We need a shelf for a cable chain behind a moving arm. Take x along the shelf from its left end, y to the rear and z up.

Two hangers hold it by their rear faces, which lie in the plane y = 0 and end below at z 10.5. They have M4 threads at x 74.5, 98.5, 174.5 and 198.5, all at z 16.5. The chain is 48 mm wide, centred on y 36, and its end bracket sits at z 10.5 on two M6 screws at (86, 47) and (100, 25). Its lower run lies down as far as x 222. Behind the chain, users want to bolt small clamps for their own lines anywhere along the shelf, also with M6.

Somebody will lean on the rear edge with 100 N. The arm accelerates, so weight counts. Indoors, 200 a year.

Clamps anywhere along the length call for T-slots, and a constant section with slots is an extrusion, sawn to 238 mm so that it supports the chain past x 222. Two slots lie under the bracket's screws, at y 25 and 47. A third, at 73, serves the users' clamps behind the chain. A fourth, at 60, is half covered by the chain and free only to the left of it. Each is 7.5 mm at the mouth and 10.4 mm inside, so a square M6 nut slides in and can't turn.

A front wall 3.5 mm thick rises to 22.5 mm and takes the four hanger screws, the only drilled holes. Three closed hollows save weight and keep the walls near 1.8 mm.

The weakest line is the 1.8 mm floor under the first slot. 100 N at the rear edge acts 68 mm away: 53 MPa if the full length shares it, 105 MPa if half does. 6063-T6 yields at about 170 MPa. A small bead runs along the rear edge.

The part in build123d (millimetres):

```python
"""Chain tray."""

from collections import namedtuple
from build123d import *

REAR = (0, 1, 0)
RIGHT = (1, 0, 0)
PITCH = {2: 0.4, 2.5: 0.45, 3: 0.5, 4: 0.7, 5: 0.8, 6: 1}
CLEAR = {2: 2.4, 2.5: 2.9, 3: 3.4, 4: 4.5, 5: 5.5, 6: 6.6}
LEAD_IN = 0.3
SPACER_WIDTH = 45
BRACKET_X = -SPACER_WIDTH / 2
HANGER_XS = (64, 164)
TRAY_SCREW_X = 12
TRAY_SCREW_Z = 125
TRAY_Z = 108.5
TRAY_LENGTH = 238
TRAY_WIDTH = 87.5
TRAY_HEIGHT = 10.5
TRAY_WALL = 1.8
TRAY_LIP, TRAY_LIP_HEIGHT, TRAY_BEAD = 3.5, 22.5, 1.5
TRAY_SLOTS, SLOT_MOUTH, SLOT_ROOM = (25, 47, 60, 73), 7.5, 10.4  # for DIN 557 M6 square nuts
HANGING = (Align.CENTER, Align.CENTER, Align.MAX)
Holes = namedtuple("Holes", "name kind way spots d depth head sink", defaults=(0, 0))


def cut_holes(patterns):
    """Cuts hole patterns into the part that is being built."""
    for h in patterns:
        with Locations([facing(spot, -Vector(h.way)) for spot in h.spots]):
            Cylinder(h.d / 2, h.depth, align=HANGING, mode=Mode.SUBTRACT)
            if h.kind == "blind tap":
                Cylinder((h.d - PITCH[h.d]) / 2, h.depth + 3 * PITCH[h.d], align=HANGING, mode=Mode.SUBTRACT)
            elif h.kind == "counterbore":
                Cylinder(h.head / 2, h.sink, align=HANGING, mode=Mode.SUBTRACT)
            elif h.kind == "countersink":
                Cone(h.d / 2, h.head / 2, (h.head - h.d) / 2, align=HANGING, mode=Mode.SUBTRACT)
            elif h.kind in ("seat", "ream"):
                Cone(h.d / 2, h.d / 2 + LEAD_IN, LEAD_IN, align=HANGING, mode=Mode.SUBTRACT)
            if h.kind == "ream":  # the drill's point
                with Locations((0, 0, -h.depth)):
                    Cone(0, h.d / 2, 0.3 * h.d, align=HANGING, mode=Mode.SUBTRACT)


def facing(spot, way):
    """A place at spot whose z axis points that way."""
    return Plane(origin=spot, x_dir=REAR if Vector(way).X else RIGHT, z_dir=way).location


def outline(corners):
    """A polygon from corners (u, v, radius)."""
    turn = sum(p[0] * q[1] - q[0] * p[1] for p, q in zip(corners, corners[1:] + corners[:1]))
    with BuildSketch() as sketch:
        Polygon(*[c[:2] for c in (corners if turn > 0 else corners[::-1])], align=None)
        for radius in sorted({c[2] for c in corners} - {0}):
            spots = [Vector(c[:2]) for c in corners if c[2] == radius]
            fillet([v for v in sketch.vertices() if any((Vector(v) - s).length < 1e-4 for s in spots)], radius)
    return sketch.sketch


def oblong(u0, u1, v0, v1, radius=0):
    """Corners of a rectangle."""
    (u0, u1), (v0, v1) = sorted((u0, u1)), sorted((v0, v1))
    return [(u0, v0, radius), (u1, v0, radius), (u1, v1, radius), (u0, v1, radius)]


def tray_section():
    """Four T-slots, three hollows, a front wall and a bead along the rear edge; in (y, z) from the front lower edge."""
    top, under, mouth, room = TRAY_HEIGHT, TRAY_HEIGHT - TRAY_WALL, SLOT_MOUTH / 2, SLOT_ROOM / 2
    corners = [(0, 0, 0.5), (TRAY_WIDTH, 0, 0.5), (TRAY_WIDTH, top + TRAY_BEAD, 0.5), (TRAY_WIDTH - TRAY_WALL, top + TRAY_BEAD, 0.5), (TRAY_WIDTH - TRAY_WALL, top, 0.5)]
    for y in reversed(TRAY_SLOTS):
        flank = [(mouth, top), (mouth, under), (room, under), (room, TRAY_WALL)]
        corners += [(y + u, z, 0.4) for u, z in flank] + [(y - u, z, 0.4) for u, z in reversed(flank)]
    corners += [(TRAY_LIP, top, 0.5), (TRAY_LIP, TRAY_LIP_HEIGHT, 0.5), (0, TRAY_LIP_HEIGHT, 0.5)]
    beside = room + TRAY_WALL
    with BuildSketch() as section:
        add(outline(corners))
        for y0, y1 in ((TRAY_LIP, TRAY_SLOTS[0] - beside), (TRAY_SLOTS[0] + beside, TRAY_SLOTS[1] - beside), (TRAY_SLOTS[3] + beside, TRAY_WIDTH - TRAY_WALL)):
            add(outline(oblong(y0, y1, TRAY_WALL, under, 1.5)), mode=Mode.SUBTRACT)
    return section.sketch


def tray_holes():
    spots = [(x + s * TRAY_SCREW_X - BRACKET_X, 0, TRAY_SCREW_Z - TRAY_Z) for x in HANGER_XS for s in (-1, 1)]
    return [Holes("tray screws", "drill", REAR, spots, CLEAR[4], TRAY_LIP)]


with BuildPart() as tray:
    with BuildSketch(Plane.YZ):
        add(tray_section())
    extrude(amount=TRAY_LENGTH)
    cut_holes(tray_holes())

result = tray.part
```
